- Upper end of a walking robot's shin: connects four posts to the fork of the knee joint.
- Datum: centre of the post-end plane; x along the knee axis, z up to the knee.
- Posts: 10 mm square, M5 threads in their ends, at x, y = ±55.
- Fork cheeks: inner faces at x = -32 and +48, 72 mm wide, lower ends at z = 8.3. Each has 5.5 mm holes at y = ±17.5 and reamed 5.03 mm holes at y = ±28.5, all at z = 14.
- Actuator case: 49 mm radius about the knee axis at z = 76.
- An electronics tray's tab, 5 mm thick, enters 4 mm at x = -6 to 22, y = -5 to 0.
- A cable clip needs an M4 thread facing +x at y = -34, z = 4.
- Peak knee torque 120 N m; 270 N m about y if the foot sticks. Six a year.

Plate and lugs are milled as one piece of 6061-T6, so the knee torque crosses no extra joint. The plate is 120 mm square and 8 mm thick, which covers the posts and leaves room for the clip's M4 thread in its edge.

Two lugs, 18 x 68 x 12 mm, stand against the insides of the cheeks. Their tops are at z = 20, while the actuator case comes down to z = 27. Each lug has two dowel holes 57 mm apart. If one cheek carries the full 120 N m, a dowel takes 2.1 kN, or 53 MPa on its 8 mm deep hole. A stuck foot loads each cheek lengthwise with 270 / 0.086 = 3.1 kN, only 1.6 kN a dowel. Two M5 threads beside them clamp the cheek.

The tray's slot is 5.6 mm wide, 0.3 mm clear on each face of the tab. It lies midway between the lugs, with 5.2 mm left on either side.

CAD program (CadQuery, mm):

```python
"""Knee plate."""

import cadquery as cq

CLEAR = {3: 3.4, 4: 4.5, 5: 5.5}
PITCH = {3: 0.5, 4: 0.7, 5: 0.8, 6: 1}
RUN_OUT = 3  # pilot beyond a blind thread
PEG_D = 5
PEG_HOLE = 8
OUTPUT_Z = -32
LUG_H, LUG_TAP, LUG_SCREW_EDGE, LUG_PEG_EDGE = 12, 12, 16.5, 5.5
FORK_W = 72
LUG_INSET = 2
FORK_LUG = 18
CHEEK_Z = 48
SHIN_W, SHIN_PLATE_T, SHIN_CORNER = 120, 8, 3
POST_W = 10
POST_AT = (SHIN_W - POST_W) / 2
TRAY_T = 5
TAB_W = 28
TAB_Y = 8
TAB_PLAY = 0.3
CLAMP_Y = -18
CLAMP_REACH = 16
CLAMP_TAP = 8
UP = (True, True, False)


def corners(x, y):
    return [(sx * x, sy * y) for sx in (1, -1) for sy in (1, -1)]


def facing(at, way):
    """A workplane whose z points out of the face at that point."""
    return cq.Workplane(cq.Plane(origin=at, normal=way))


def tapped(face, size, depth, pilot=RUN_OUT):
    """The room of a tapped hole under a face: the thread at its major diameter, and the pilot beyond it."""
    thread = face.circle(size / 2).extrude(-depth)
    return thread.union(face.circle((size - PITCH[size]) / 2).extrude(-(depth + pilot)))


FORK_LUG_W = FORK_W - 2 * LUG_INSET
FORK_POINTS, FORK_PEGS = ([side * (FORK_LUG_W / 2 - edge) for side in (1, -1)] for edge in (LUG_SCREW_EDGE, LUG_PEG_EDGE))
FORK_LUGS = (OUTPUT_Z, CHEEK_Z)


def lug_holes(ends, base, points):
    """The mouths of holes in the two end faces of the lugs on a plate of that thickness."""
    return [facing((x, y, base + LUG_H / 2), (way, 0, 0)) for x, way in zip(ends, (-1, 1)) for y in points]


def fork_lugs(base):
    """The two lugs that the cheeks are dowelled and screwed to."""
    lugs = (
        cq.Workplane("XY", origin=(0, 0, base))
        .pushPoints([(OUTPUT_Z + FORK_LUG / 2, 0), (CHEEK_Z - FORK_LUG / 2, 0)])
        .box(FORK_LUG, FORK_LUG_W, LUG_H, centered=UP)
    )
    for face in lug_holes(FORK_LUGS, base, FORK_POINTS):
        lugs = lugs.cut(tapped(face, 5, LUG_TAP))
    for face in lug_holes(FORK_LUGS, base, FORK_PEGS):
        lugs = lugs.cut(face.circle(PEG_D / 2).extrude(-PEG_HOLE))
    return lugs


POST_POINTS = corners(POST_AT, POST_AT)
CLAMP_HOLE = facing((SHIN_W / 2, CLAMP_Y - CLAMP_REACH, SHIN_PLATE_T / 2), (1, 0, 0))


def shin_plate(tray_side):
    """An end plate, with the holes of the posts and the slot of the tray."""
    slot_h = TRAY_T + 2 * TAB_PLAY
    return (
        cq.Workplane("XY")
        .box(SHIN_W, SHIN_W, SHIN_PLATE_T, centered=UP)
        .edges("|Z")
        .fillet(SHIN_CORNER)
        .faces(">Z")
        .workplane(origin=(0, 0, 0))
        .pushPoints(POST_POINTS)
        .hole(CLEAR[5])
        .faces(">Z")
        .workplane(origin=(0, 0, 0))
        .center(tray_side * TAB_Y, -TRAY_T / 2)
        .slot2D(TAB_W + slot_h, slot_h)
        .cutThruAll()
    )


def make_knee_plate():
    return (
        shin_plate(1)
        .union(fork_lugs(SHIN_PLATE_T))
        .cut(tapped(CLAMP_HOLE, 4, CLAMP_TAP))
    )


result = make_knee_plate()
```
